Background: a towed machine has a fold-out lifting handle at each front corner, a 30 mm tube. A pair of these parts carries each handle's lower end.

- The handle turns on an M8 bolt, 29 mm out from the steel side wall. This bolt is the datum.
- A pair stands 31 mm apart, inside to inside, with the tube between.
- In use the handle points outward and up at 45°. A removable 8 mm pin then holds it, through a hole in the tube 33.9 mm from the bolt.
- A welded floor plate lies 23 mm below the bolt.
- Worst lift: 1.2 kN straight up, 400 mm along the handle.
- People brush past, so no sharp outer corners.
- Four per machine, 80 a year, used outdoors.

The lift itself is small, but its lever is long. Across the handle it is 1.2 × sin 45° = 0.85 kN, and 0.85 × 400 / 33.9 = 10 kN at the pin, or 5 kN on each lug. The plate is 5 mm thick, but the 0.5 mm chamfers at both mouths of the hole leave the pin 4 mm to bear on, so its bearing pressure is 5000 / (8 × 4) = 156 MPa. S355 takes that with a good margin.

The pin's hole lies 24 mm out and 24 mm up from the bolt's, which puts the handle at 45°. Lifting pushes the pin up and inward, where 21 mm of plate stands above its hole, and the bolt down and outward. The narrow strip outside the pin hole carries no lifting load.

The plate reaches 63 mm from the wall and stands 72 mm high, down to the floor plate, so it can be welded along two edges. Its upper outer corner is rounded to 3 mm. It is laser cut, and the 8.2 mm holes of a pair are drilled in line after welding, so that bolt and pin slide through both.

The part in CadQuery (millimetres):

```python
"""Handle lug. x = 0 is the edge welded to the side wall, y = 0 the middle of the plate's thickness, and z = 0 the height of the bolt, which lies at x = 29."""

import cadquery as cq

HALF = 235
FLOOR = 105
HANDLE_X = HALF + 29
HANDLE_PIVOT_Z = 133
HANDLE_T = 5
HANDLE_OUT = 63
HANDLE_SET = (24, 24)  # from the bolt to the hole where the pin holds the handle out
LEAD = 0.5  # chamfer at the mouth of each bore that takes a pin, bush or shaft

x, low, high = HANDLE_X - HALF, FLOOR + HANDLE_T - HANDLE_PIVOT_Z, 49

bores = (
    cq.Workplane("XZ")
    .pushPoints([(x, 0), (x + HANDLE_SET[0], HANDLE_SET[1])])
    .circle(8.2 / 2)
    .extrude(HANDLE_T, both=True)
)

lug = (
    cq.Workplane("XZ", origin=(0, 0, low))
    .rect(HANDLE_OUT, high - low, centered=False)
    .extrude(HANDLE_T / 2, both=True)
    .cut(bores)
    .edges("%CIRCLE")
    .chamfer(LEAD)
    .edges("|Y and >X and <Z")
    .fillet(1)
    .edges("|Y and >X and >Z")
    .fillet(3)
)

result = lug
```
